Under a quadcopter's body hangs the support for its battery. Design that support; 3,000 are needed a year.

The origin is the middle of the battery, x across it and y along it.
- Four posts come down from the body at (±42, ±22) mm. Each is 5 mm in diameter, with an M2.5 thread in its lower end.
- The battery weighs up to 0.8 kg and measures up to 165 mm long and 59 mm wide. It may overhang at both ends.
- Two straps, 20 mm wide, hold it down and must pass close beside it.
- A 5 g landing presses 40 N onto the support, spread over the battery's width.
- Nothing may stand up under the battery.
- It flies, so spare weight counts. It sees wet grass.

With nothing allowed to stand up, a flat plate screwed on from below is the simplest answer: 2 mm phenolic laminate, routed.

The middle is 60 x 119 mm, enough to carry the battery while its ends overhang. Only the posts and the straps need more width, so wings of 93 x 66 mm reach out to them. That saves the corners of a full rectangle. Strap slots of 3 x 22 mm lie at x = ±31.5, with their inner edges 60 mm apart, right beside a 59 mm pack.

Two windows of 48 x 15 mm and ten slots of 3.5 x 20 mm take out weight. On the centre line they leave 49 mm of section. Each side's posts carry 20 N at 42 mm, against a load centred at 14.75 mm, so the moment is 545 N mm and the stress 17 MPa. At the strap slots only 22 mm remain, but the moment has dropped to 210 N mm, which gives 14 MPa.

CAD program (CadQuery, mm):

```python
"""Battery tray."""

import math
import cadquery as cq

PLATE = 2
SCREW_HOLE = 2.7
STRAP_X = 42
STRAP_W = 3
WINDOW_R = 3
ROW_COUNT = 5
CUTOUT_R = 1.5
TRAY_W, TRAY_L, TRAY_R = 60, 119, 9
TRAY_SLOT_Y, TRAY_SLOT_LENGTH, TRAY_SLOT_W, TRAY_SLOT_PITCH = 43.5, 20, 3.5, 10.5
TRAY_POSTS = (2 * STRAP_X, 44)  # spacing of the four posts, across and along the battery
TRAY_WINGS_W, TRAY_WINGS_L, TRAY_WINGS_R = 93, 66, 4
TRAY_STRAPS, TRAY_STRAP_LENGTH = (63, 30), 22  # slots beside the pack for two 20 mm straps
TRAY_WINDOW_Y, TRAY_WINDOW_W, TRAY_WINDOW_L = 23, 48, 15


wings = cq.Workplane("XY").rect(TRAY_WINGS_W, TRAY_WINGS_L).extrude(PLATE).edges("|Z").fillet(TRAY_WINGS_R)
windows = (
    cq.Workplane("XY")
    .pushPoints([(0, -TRAY_WINDOW_Y), (0, TRAY_WINDOW_Y)])
    .rect(TRAY_WINDOW_W, TRAY_WINDOW_L)
    .extrude(PLATE)
    .edges("|Z")
    .fillet(WINDOW_R)
)

tray = (
    cq.Workplane("XY")
    .rect(TRAY_W, TRAY_L)
    .extrude(PLATE)
    .edges("|Z")
    .fillet(TRAY_R)
    .union(wings)
    .edges("|Z")
    .filter(
        lambda e: math.isclose(abs(e.Center().x), TRAY_W / 2, abs_tol=1e-3) and abs(e.Center().y) < TRAY_SLOT_Y
    )
    .fillet(CUTOUT_R)
    .cut(windows)
)
tray = (
    tray.rarray(TRAY_SLOT_PITCH, 2 * TRAY_SLOT_Y, ROW_COUNT, 2)
    .slot2D(TRAY_SLOT_LENGTH, TRAY_SLOT_W, 90)
    .cutThruAll()
    .rarray(*TRAY_STRAPS, 2, 2)
    .slot2D(TRAY_STRAP_LENGTH, STRAP_W, 90)
    .cutThruAll()
    .rarray(*TRAY_POSTS, 2, 2)
    .circle(SCREW_HOLE / 2)
    .cutThruAll()
)

result = tray
```
